A solder needle must be aimed sideways and set in height beside a hot iron. This shelf does both. Datum: the iron's axis, z = 0 at its tip.
- Arm above: its foot rests on the shelf at z 74.5, x -22 to -12, with an M3 thread at x -18.5, y 0, on which the shelf turns
- Needle's block below: carries an upright 5 mm ground rod at x -30, y 0, that slides in the shelf, and has an M3 thread at x -38, y 0, for the height screw
- The block's top may rise to z 69.5
- Hot sleeve: 10.3 mm radius round the axis
- Height must be lockable from the front (-y)
- Load: 10 N at the tip
- 300 a year

The pivot, rod and height screw stand in one line, so the shelf is a strip 27.5 x 14 mm and 5 mm thick, milled from 6061-T6. Its inner end stops at x -14.5. With the corners rounded, it clears the sleeve at any swing.

Five millimetres would guide the rod poorly. A boss round it makes the bore 10.5 mm long. With 0.03 mm of play, the needle's end, about 75 mm lower, can then shift 0.03 / 10.5 x 75 = 0.2 mm until the rod is locked. An M2.5 screw from the front does that, in 4 mm of boss wall.

The boss is 8 mm wide along the strip. That leaves 4 mm to the arm's foot for swinging and just over 1 mm to the height screw's head.

The pivot and height screws pass through plain M3 holes. The bore is reamed from above with the boss.

The model, in build123d:

```python
"""Needle shelf. Swings on its screw to aim the needle sideways; the jack screw sets the height, and the screw in the boss locks the rod."""

from build123d import *

CUT = Mode.SUBTRACT
PITCH = {2.5: 0.45, 3: 0.5, 4: 0.7, 5: 0.8, 6: 1, 8: 1.25}
CLEAR = {2.5: 2.9, 3: 3.4, 4: 4.5, 5: 5.5, 6: 6.6, 8: 9}
CAP_HEAD = {2.5: 4.5, 3: 5.5, 4: 7, 5: 8.5, 6: 10, 8: 13}  # ISO 4762
LEAD_IN = 0.4
SLIP = 0.03


def pm(half, middle=0):
    return middle - half, middle + half


SHELF_X, SHELF_Y, SHELF_Z, SHELF_SCREW, JACK_SCREW, BOSS_TOP = (-42, -14.5), (-7, 7), (69.5, 74.5), (-18.5, 0), (-38, 0), 80
ROD_X = -30
ROD_D = 5
ROD_SCREW = (-30, 77)
ACROSS = {"x": Plane.YZ, "y": Plane.XZ, "z": Plane.XY}


def way(face):
    """The unit vector of "+x", "-y" and so on."""
    return Vector(*[(a == face[1]) * (1 if face[0] == "+" else -1) for a in "xyz"])


def outline(*corners):
    """A polygon; a third number rounds that corner."""
    with BuildSketch() as sketch:
        Polygon(*[c[:2] for c in corners], align=None)
        for c in corners:
            if len(c) > 2 and c[2]:
                fillet(sketch.vertices().sort_by_distance((c[0], c[1], 0))[0], c[2])
    return sketch.sketch


def rect(a, b, r=0):
    return outline((a[0], b[0], r), (a[1], b[0], r), (a[1], b[1], r), (a[0], b[1], r))


def pad(axis, span, sketch, mode=Mode.ADD, frame=Location()):
    """Extrudes a sketch, drawn in the two other coordinates, over a span of the axis."""
    plane = ACROSS[axis].offset(-span[0] if axis == "y" else span[0])
    along = (frame * Pos(way("+" + axis))).position - frame.position
    extrude(frame * (plane * sketch), amount=span[1] - span[0], dir=along, mode=mode)


def spin(*profile, mode=Mode.ADD):
    """Revolves (diameter, z) corners about z."""
    revolve(Plane.XZ * outline(*[(d / 2, z) for d, z in profile]), Axis.Z, mode=mode)


def on(face, level, points, frame=Location()):
    """Seats on a face such as "+z": their z axes look out of the metal."""
    k = "xyz".index(face[1])
    return [frame * Plane((*p[:k], level, *p[k:]), x_dir=way("+y" if k == 0 else "+x"), z_dir=way(face)).location for p in points]


def hole(seats, d, depth, kind="drill", blind=False, counterbore=None, countersink=0):
    """Drilled, tapped, reamed or bored holes. Blind tapped and reamed holes end in the drill's point."""
    mouth = [(d, 0)]
    if counterbore:
        mouth = [(counterbore[0], 0), (counterbore[0], -counterbore[1]), (d, -counterbore[1])]
    elif countersink or kind in ("ream", "bore"):
        wide = countersink or d + 2 * LEAD_IN
        mouth = [(wide, 0), (d, (d - wide) / 2)]
    floor = [(d, -depth), (0, -depth)]
    if blind and kind != "bore":
        core, more = (d - PITCH[d], 2 * PITCH[d]) if kind == "tap" else (round(d - 0.2, 1), 0.6) if kind == "ream" else (d, 0)
        floor = [(d, -depth), *([(core, -depth), (core, -depth - more)] if more else []), (0, -depth - more - 0.18 * core)]
    with BuildPart() as tool:
        spin((0, 0), *mouth, *floor)
    with Locations(*seats):
        add(tool.part, mode=CUT)


def tap(seats, m, depth, blind=True):
    hole(seats, m, depth, "tap", blind)


def clear(seats, m, depth, sunk=0, flat=False):
    """Clearance holes; sunk: depth of the counterbore for a cap screw; flat: countersunk for ISO 10642."""
    hole(seats, CLEAR[m], depth, counterbore=(CAP_HEAD[m] + 0.5, sunk) if sunk else None, countersink=2.24 * m * flat)


t = SHELF_Z[1] - SHELF_Z[0]
with BuildPart() as shelf:
    pad("z", SHELF_Z, rect(SHELF_X, SHELF_Y, 1))
    pad("z", (SHELF_Z[1], BOSS_TOP), rect(pm(4, ROD_X), (-6.5, 4.5), 1))
    hole(on("+z", BOSS_TOP, [(ROD_X, 0)]), ROD_D + SLIP, BOSS_TOP - SHELF_Z[0], "ream")
    clear(on("-z", SHELF_Z[0], [SHELF_SCREW, JACK_SCREW]), 3, t)
    tap(on("-y", -6.5, [ROD_SCREW]), 2.5, 4.5, blind=False)

result = shelf.part
```
